An air filter-regulator is screwed to the leaning side wall of a rotary table, and this part stands between them so that the regulator's port axis comes 40 mm off the wall, in line with its pipes. The regulator's body is 48 mm deep about that axis, with a flat back 40 mm wide and 42 mm high, but its bowl below has a ring 58 mm in diameter; two M6 screws pass through the body into the wall, one 13 mm forward and 14 mm below the body's centre, the other the same distances rearward and above. With the lubricator and fittings that hang from it the regulator weighs about 2 kg, chips and coolant reach the place, and we build 12 tables a year.

Half the regulator's depth is 24 mm, so a port axis 40 mm off the wall needs a 16 mm block. It is needed for the bowl as well: the bowl's ring has a radius of 29 mm and would run 5 mm into the wall if the body were screwed straight on. With the block it clears by 11 mm.

The outline is 40 x 40 mm. That fills the width of the regulator's flat back and stays inside its height, so the body is supported right out to both screws and nothing stands out to collect chips. Two 6.6 mm holes on the diagonal let the M6 screws through to the wall, and the screws clamp regulator and block together.

The weight is about 20 N, so strength decides nothing. S235 flat bar comes in this section, which leaves one saw cut and two holes. It is painted against the coolant.

The part in CadQuery (millimetres):

```python
"""Regulator spacer."""

import cadquery as cq

REGULATOR_AT = (-102, -133, 40)
REGULATOR_DEEP = 48
REGULATOR_BOLTS = [(13, -14), (-13, 14)]
REGULATOR_SPACER = (40, 40, REGULATOR_AT[2] - REGULATOR_DEEP / 2)
CLEAR = {3: 3.6, 5: 5.5, 6: 6.6, 8: 9, 10: 11, 12: 13, 16: 17.5, 20: 22}

result = (
    cq.Workplane("XY")
    .box(*REGULATOR_SPACER, centered=(True, True, False))
    .pushPoints(REGULATOR_BOLTS)
    .circle(CLEAR[6] / 2)
    .cutThruAll()
)
```
